- The C20 inlet of a rack power strip, 230 V, 16 A. Datum: front face, centred.
- The cord's connector needs a recess of 29 x 21 mm, 20 mm deep.
- Three flat metal pins, 6 x 2 mm, stand on the recess's floor: two at 6.5 mm either side and 4 mm below centre, one on the centreline 4 mm above. Each has a notch of 0.8 x 2 mm in both edges, 1.25 to 3.25 mm behind the floor. Leads are soldered to their tails, the nearest eye's edge 9.7 mm behind the floor.
- Carrier: seat 35.5 x 27.5 x 2 mm; window 33.2 x 25.2 mm, widened to 34.4 mm over the middle 10 mm of its height, in front of the arms; two spring arms end 13 mm deep, 32.8 mm apart and 9 mm wide. The body enters from the front.
- The connector pushes with 100 N and pulls with 60 N.
- Moulds may have two slides.
- 30,000 a year.

Pins that carry soldered leads will heat whatever grips them, so I choose glass-filled, flame-retardant PBT and mould it round the pins. The plastic fills their notches and locks them both ways.

The floor is 2 mm thick. A sleeve round each pin adds 2.5 mm, for 4.5 mm of grip without a thick floor, and ends 5.2 mm short of the nearest solder eye.

The recess is 29.4 x 21.4 mm at the mouth. Half a degree of draft over 20 mm leaves 29.05 x 21.05 mm at the floor, so the connector still goes home. Its walls are 1.7 mm thick.

A 35 x 27 mm flange takes the push. For the pull, each end wall has a ramped barb, 9 mm wide, that reaches 0.6 mm behind the carrier's arm: 30 N each on 5.4 mm², or 5.6 MPa. The two barbs need the two slides.

The part in CadQuery (millimetres):

```python
"""Inlet body."""

import cadquery as cq

FLANGE_T = 2
FLANGE_R = 0.5
END_PLAY = 0.1
DRAFT, ROOT_R = 0.5, 0.5
LATCH_W = 10
LATCH_DEPTH = 13
BARB = 0.6
BARB_LAND = 1
BARB_L = 5
LATCH_TIP_W = LATCH_W - 1
MOUTH = 0.5
INLET_FLANGE, RECESS, RECESS_R, RECESS_DEPTH = (35, 27), (29.4, 21.4), 3, 20
PIN_W, PIN_T, PIN_PITCH, PIN_OFF = 6, 2, 13, 8
INLET_WALL, INLET_FLOOR, SLEEVE_H, NOTCH = 1.7, 2, 2.5, (0.8, 2)  # the notches key the pins in their sleeves
INLET_SHELL = [v + 2 * INLET_WALL for v in RECESS]
NOTCH_Z = -(INLET_FLOOR + SLEEVE_H) / 2
PIN_XY = [(-PIN_PITCH / 2, -PIN_OFF / 2), (0, PIN_OFF / 2), (PIN_PITCH / 2, -PIN_OFF / 2)]  # line, earth, neutral


def rearward(depth=0):
    """A workplane at that depth behind the front face, looking to the back."""
    return cq.Workplane(cq.Plane((0, 0, -depth), (1, 0, 0), (0, 0, -1)))


def rounded_rect(width, height, radius):
    return cq.Sketch().rect(width, height).vertices().fillet(radius)


def flange_and_barbs(flange, shell):
    """What holds a socket in its carrier: the flange in front, and a ramped barb on each end wall."""
    wall, catch = shell[0] / 2, -LATCH_DEPTH - END_PLAY
    barbs = (
        cq.Workplane("XZ")
        .polyline([
            (wall - BARB, catch),
            (wall - BARB, catch - BARB_L),
            (wall + BARB, catch - BARB_LAND),
            (wall + BARB, catch),
        ])
        .close()
        .extrude(LATCH_TIP_W / 2, both=True)
        .mirror("YZ", union=True)
    )
    return (
        cq.Workplane("XY", origin=(0, 0, -FLANGE_T))
        .placeSketch(rounded_rect(*flange, FLANGE_R))
        .extrude(FLANGE_T, taper=DRAFT)
        .union(barbs)
    )


def pin_slot():
    """The way for a pin through the floor and its sleeve, with the recess's floor at z = 0."""
    keys = (
        cq.Workplane("XY", origin=(0, 0, NOTCH_Z))
        .rarray(PIN_W - NOTCH[0], 1, 2, 1)
        .box(NOTCH[0], PIN_T, NOTCH[1])
    )
    return cq.Workplane("XY").box(PIN_W, PIN_T, 3 * (INLET_FLOOR + SLEEVE_H)).cut(keys)


def inlet_room():
    """The recess that takes the cord's connector."""
    return (
        rearward()
        .placeSketch(rounded_rect(*RECESS, RECESS_R))
        .extrude(RECESS_DEPTH, taper=DRAFT)
        .faces("<Z")
        .edges()
        .fillet(ROOT_R)
    )


back = RECESS_DEPTH + INLET_FLOOR
shell = (
    rearward(FLANGE_T)
    .placeSketch(rounded_rect(*INLET_SHELL, RECESS_R + INLET_WALL))
    .extrude(back - FLANGE_T, taper=DRAFT)
)
body = flange_and_barbs(INLET_FLANGE, INLET_SHELL).union(shell).cut(inlet_room())
mouth = body.faces(">Z").val().innerWires()[0]
body = body.newObject(mouth.Edges()).chamfer(MOUTH)

sleeve = (
    rearward(back)
    .placeSketch(rounded_rect(PIN_W + 2 * INLET_WALL, PIN_T + 2 * INLET_WALL, INLET_WALL))
    .extrude(SLEEVE_H, taper=2)
)
slot = pin_slot()
for x, y in PIN_XY:
    body = body.union(sleeve.translate((x, y, 0))).cut(slot.translate((x, y, -RECESS_DEPTH)))

result = body
```
